- The product is a small underwater vehicle; this part is the shell of one sealed air chamber in its float, and two are needed a year.
- Lift: at least 7 N net of its own weight.
- Pressure: 0.5 bar from outside, in pool water up to 30 °C.
- Datum: the front end face.
- Front, outside: a flooding corner piece grips the first 17 mm in a 75.4 mm bore.
- Front, inside: a PVC bulkhead closes the end with a spigot 71.2 mm across and 12 mm long. Its flange bears on the end face.
- Rear, outside: a PVC collar with a 75.3 mm bore takes the last 28 mm.
- Rear, inside: in one of the two, a circuit tray 46 mm wide reaches 114 mm in from the rear end.

Standard 75 mm PVC pipe fits both outer seats and cements to bulkhead and collar, so the part is a sawn length with one machined end. At 223 mm it displaces 985 cm³ and weighs about 157 g, which leaves 8.1 N of lift.

I take the 2.2 mm wall. A long tube of that section buckles at about 2 × 3000 / 0.85 × (2.2 / 72.8)³ = 0.19 MPa, against 0.05 MPa at depth.

The pipe's own bore may lie anywhere from 69.6 to 70.9 mm, too loose a range for a cemented joint. So the front end is bored to 71.3 mm, beyond the largest bore, and always cleans up. That gives the spigot 0.1 mm of play and leaves 1.85 mm of wall, which the bulkhead backs. The seat is 13 mm deep, so the flange meets the end face before the spigot bottoms. A 0.5 mm lead-in starts it.

The model, in CadQuery:

```python
"""Float leg. Bored for its bulkhead at the front end; the collar fits its outside."""

import cadquery as cq

LEAD = 0.5
FLOAT = 75
FLOAT_LEG_WALL = 2.2
LEG_SEAT = 71.3
SEAT_DEPTH = 13
FLOAT_LEG = 223


def pipe(length, d, wall):
    return cq.Workplane("XY").circle(d / 2).circle(d / 2 - wall).extrude(length)


# A blind seat with a lead-in at its mouth.
seat = cq.Workplane("XY").circle(LEG_SEAT / 2).extrude(SEAT_DEPTH)

result = (
    pipe(FLOAT_LEG, FLOAT, FLOAT_LEG_WALL)
    .cut(seat)
    .faces("<Z")
    .edges(cq.selectors.RadiusNthSelector(0))
    .chamfer(LEAD)
)
```
